Background: a robot's turning axis has a motor beside it. This gear takes the motor's pinion down 3 to 1 and drives the hollow input of a reducer.

Datum: the input's shoulder, on its axis.
- The input centres the gear on a spigot of 55.98 mm and has six M5 threads, 10 mm deep, on a 70 mm circle.
- Pinion: 30 teeth, module 2, 20°, axis 120 mm away, face from 2 mm below to 14 mm above the datum.
- Housing bore 196 mm. Within a 96 mm circle only 15 mm is free above the datum.
- Peak torque 48 N m, both ways; speed 1,140 rpm, in grease.
- Play at the teeth around 0.2 mm is acceptable.
- Needed: 300 a year.

Three to one against 30 teeth means 90 teeth, a 180 mm pitch circle and 184 mm over the tips, which clears the housing by 6 mm all round.

The peak tooth force is 48 / 0.09 = 533 N. On a 12 mm face that is about 50 MPa at the tooth root, so strength asks little. Because the allowed play is generous, the wheel is turned from heat-treated 42CrMo4 and hobbed to size on its finished bore. No quench follows to warp it, and no tooth grinding is needed. The teeth are thinned by 0.1 mm for play.

The 12 mm width also lies wholly within the pinion's 16 mm face. Six counterbores, 5.5 mm deep, sink the M5 heads below the low roof. Nine 25 mm windows take out about 0.4 kg of spinning mass and leave an 11 mm rim under the teeth.

The part in FreeCAD (millimetres):

```python
"""Waist wheel."""

import math

import FreeCAD as App
import Part
from FreeCAD import Vector

STOCK = 3
GEAR_MODULE = 2
WHEEL_TEETH = 90
BACKLASH = 0.1
WHEEL_T = 12


def polar(radius, angle):
    return Vector(radius * math.cos(math.radians(angle)), radius * math.sin(math.radians(angle)), 0)


def circle(d, count, first=0):
    return [polar(d / 2, first + 360 * k / count) for k in range(count)]


WHEEL_SCREWS = circle(70, 6)
WHEEL_WINDOWS = circle(128, 9)
WHEEL_BORE = 56
LEAD = 0.5  # lead-in chamfer of the bore


def gear_outline(module, teeth, first=0):
    """Involute teeth of 20 degrees; a tooth stands at the angle first."""
    pitch = module * teeth / 2
    base, root, tip = pitch * math.cos(math.radians(20)), pitch - 1.25 * module, pitch + module

    def involute(r):
        return math.degrees(math.sqrt(r * r - base * base) / base - math.acos(base / r))

    def half(r):
        return 90 / teeth - math.degrees(BACKLASH / 2 / pitch) + involute(pitch) - involute(max(r, base))

    start = max(base, root + 0.3 * module)
    middle = (start + tip) / 2
    foot = half(start) + math.degrees(0.15 * module / root)
    edges = []
    for a in [first + 360 * k / teeth for k in range(teeth)]:
        root_1, root_2 = polar(root, a - foot), polar(root, a + foot)
        start_1, start_2 = polar(start, a - half(start)), polar(start, a + half(start))
        tip_1, tip_2 = polar(tip, a - half(tip)), polar(tip, a + half(tip))
        edges += [
            Part.LineSegment(root_1, start_1).toShape(),
            Part.Arc(start_1, polar(middle, a - half(middle)), tip_1).toShape(),
            Part.Arc(tip_1, polar(tip, a), tip_2).toShape(),
            Part.Arc(tip_2, polar(middle, a + half(middle)), start_2).toShape(),
            Part.LineSegment(start_2, root_2).toShape(),
            Part.LineSegment(root_2, polar(root, a + 360 / teeth - foot)).toShape(),
        ]
    return Part.Face(Part.Wire(edges))


wheel = gear_outline(GEAR_MODULE, WHEEL_TEETH).extrude(Vector(0, 0, WHEEL_T))

# Bore, with a lead-in chamfer at both ends
r = WHEEL_BORE / 2
cutters = [
    Part.makeCylinder(r, WHEEL_T + 2 * STOCK, Vector(0, 0, -STOCK)),
    Part.makeCone(r, r + LEAD + 1, LEAD + 1, Vector(0, 0, WHEEL_T - LEAD)),
    Part.makeCone(r + LEAD + 1, r, LEAD + 1, Vector(0, 0, -1)),
]

# Counterbored screw holes
for spot in WHEEL_SCREWS:
    cutters.append(Part.makeCylinder(5.5 / 2, WHEEL_T + 2 * STOCK, spot - Vector(0, 0, STOCK)))
    cutters.append(Part.makeCylinder(9.5 / 2, 5.5 + STOCK, spot + Vector(0, 0, WHEEL_T - 5.5)))

# Windows
for spot in WHEEL_WINDOWS:
    cutters.append(Part.makeCylinder(25 / 2, WHEEL_T + 2 * STOCK, spot - Vector(0, 0, STOCK)))

for cutter in cutters:
    wheel = wheel.cut(cutter)

result = wheel
Part.show(result)
```
